We need the floor of the sealed box that holds a robotic mower's battery and wheel motors. With zero at the middle of the wheel axle (X forward, Y left, Z up), the box's open rim is at Z -56 and runs from X -31 to 81 and to Y ±86, with 8 mm corners and a wall 2.7 mm thick. It has screw bosses facing down at (-20, ±92) and (72, ±92), Z -53. A foam ring 3 mm thick must be squeezed to 2 mm on that rim. The battery, 54 x 136 x 54 mm and 0.9 kg, with its long edges rounded to 13 mm, stands on this floor with its middle at X -0.9. The lawn is at Z -104, the cutting deck begins at X 104, and the wheels at Y ±113. The mower may ground here with its full 112 N. 20,000 are built a year.

The lid has to stay flat enough to seal between screws that stand only at its sides, and to take scrapes from below. Glass-filled PP is stiff, cheap and indifferent to water; it is moulded 3 mm thick.

The inside face lies at Z -58, so the foam is squeezed from 3 to 2 mm. Two lips, one outside the rim and one inside, keep the ring in place. The screw bosses rise to Z -53, where they meet the box's, and a 4.2 x 19 screw still has 11 mm in the box.

A rib 15 mm high runs along the front edge, which has no screw in its middle and would otherwise bow off the seal. Ribs 18 mm high form the battery's pocket, with 1.4 mm to their centre lines.

Underneath, a hollow skid 6 mm deep with sloped sides takes the scrapes, 37 mm above the lawn. There is also a low grip bar, and a fin at each front corner that ends short of the deck.

The part in CadQuery (millimetres):

```python
"""Drive lid. The drive box's floor, with a skid under the battery, a grip bar and a fin at each front corner."""

import math
import cadquery as cq

WALL = 3
DRAFT = 0.8
CLEAR_D = 4.6
BOX_X = (-31, 81)
BOX_HALF = 86
BOX_CORNER = 8
LID_Z, LID_LIP, SKID_DEPTH, FIN_TOP = -61, -53, 6, -8
LID_SCREWS = [(x, s * 92) for x in (-20, 72) for s in (1, -1)]
BATTERY = (54, 136, 54)
BATTERY_X = -0.9


def both_sides(half):
    """An outline from its left half, given as (x, y) toward the middle."""
    return [(x, -y) for x, y in half] + half[::-1]


def outline(points, radius):
    """A flat sketch with rounded corners."""
    return cq.Sketch().polygon(points + points[:1]).vertices().fillet(radius)


def frame(xs, half, radius, grow=0):
    """A rounded rectangle from xs[0] to xs[1], half wide to each side, grown all round."""
    return outline(both_sides([(xs[0] - grow, half + grow), (xs[1] + grow, half + grow)]), radius + grow)


def drafted(sketch, root, tip, draft=DRAFT):
    """Extrudes a sketch from height root to height tip, narrowing as it goes."""
    body = cq.Workplane("XY").placeSketch(sketch).extrude(abs(tip - root), taper=draft)
    if tip < root:
        body = body.mirror("XY")
    return body.translate((0, 0, root))


def bosses(spots, root, tip, d, draft=DRAFT):
    """Round bosses along Z: d across at the tip and wider toward the root."""
    height = tip - root
    radius = d / 2 + height * math.tan(math.radians(draft))
    return cq.Workplane("XY", origin=(0, 0, root)).pushPoints(spots).circle(radius).extrude(height, taper=draft)


def holes(spots, z0, z1, d):
    """Straight holes along Z."""
    return cq.Workplane("XY", origin=(0, 0, z0)).pushPoints(spots).circle(d / 2).extrude(z1 - z0)


def ribs(lines, root, tip, t=1.6, draft=0.6):
    """Straight ribs along X or Y between pairs of points, t thick at the tip."""
    body, flare = cq.Workplane("XY"), abs(tip - root) * math.tan(math.radians(draft))
    for (ax, ay), (bx, by) in lines:
        length, width = abs(bx - ax) or t, abs(by - ay) or t
        middle = ((ax + bx) / 2, (ay + by) / 2)
        foot = cq.Sketch().push([middle]).rect(length + 2 * flare, width + 2 * flare)
        rib = drafted(foot, root, tip, draft)
        body = body.union(rib) if body.objects else rib
    return body


def seal_channel(body, xs, half, radius, root, tip):
    """Two lips on a lid, between which its seal lies against a wall's edge."""
    return (
        body.union(drafted(frame(xs, half, radius, 2.4), root, tip))
        .cut(drafted(frame(xs, half, radius, 0.6), tip, root))
        .union(drafted(frame(xs, half, radius, -3.4), root, tip))
        .cut(drafted(frame(xs, half, radius, -5), tip, root))
    )


floor, (x0, x1) = LID_Z + WALL, BOX_X


def skid(inset):
    """The skid's outline, moved in by inset."""
    return outline(
        both_sides([
            (x0 + 4 + inset, 78 - inset),
            (-14 - inset, 78 - inset),
            (-14 - inset / 2, 62 - inset),
            (30 - inset, 44 - inset),
        ]),
        5 - inset,
    )


lid = (
    cq.Workplane("XY", origin=(0, 0, LID_Z))
    .placeSketch(frame(BOX_X, BOX_HALF, BOX_CORNER, 2.4))
    .extrude(WALL)
)
lid = seal_channel(lid, BOX_X, BOX_HALF, BOX_CORNER, floor, LID_LIP)
lid = lid.union(bosses(LID_SCREWS, LID_Z, LID_LIP, 10))
lid = lid.cut(holes(LID_SCREWS, LID_Z, LID_LIP, CLEAR_D))
lid = lid.union(drafted(skid(0), LID_Z, LID_Z - SKID_DEPTH, 20))
lid = lid.cut(drafted(skid(2), floor, floor - SKID_DEPTH, 20))
lid = lid.union(ribs([((x1 - 4, -44), (x1 - 4, 44))], LID_Z, LID_Z - 3, 3.6, draft=8))

front_screws = [(x, y + math.copysign(1.2, y)) for x, y in LID_SCREWS if x > 0]
lid = lid.union(ribs([((x + 3.5, y), (x + 24, y)) for x, y in front_screws], LID_Z, LID_LIP - 0.5, 4))
lid = lid.union(ribs([((x1 + 4, y), (x + 23, y)) for x, y in front_screws], LID_LIP - 1, FIN_TOP, 2.2))

# a rib that keeps the front edge on its seal, and the battery's pocket
lid = lid.union(ribs([((x1 - 9, 8 - BOX_HALF), (x1 - 9, BOX_HALF - 8))], floor, floor + 15, 1.8))
front, half = BATTERY_X + BATTERY[0] / 2 + 1.4, BATTERY[1] / 2 + 1.4
pocket = [((front, s * 48), (front, s * half)) for s in (1, -1)]
pocket += [((-12, s * half), (front, s * half)) for s in (1, -1)]
lid = lid.union(ribs(pocket, floor, floor + 18, 1.8))

result = lid
```
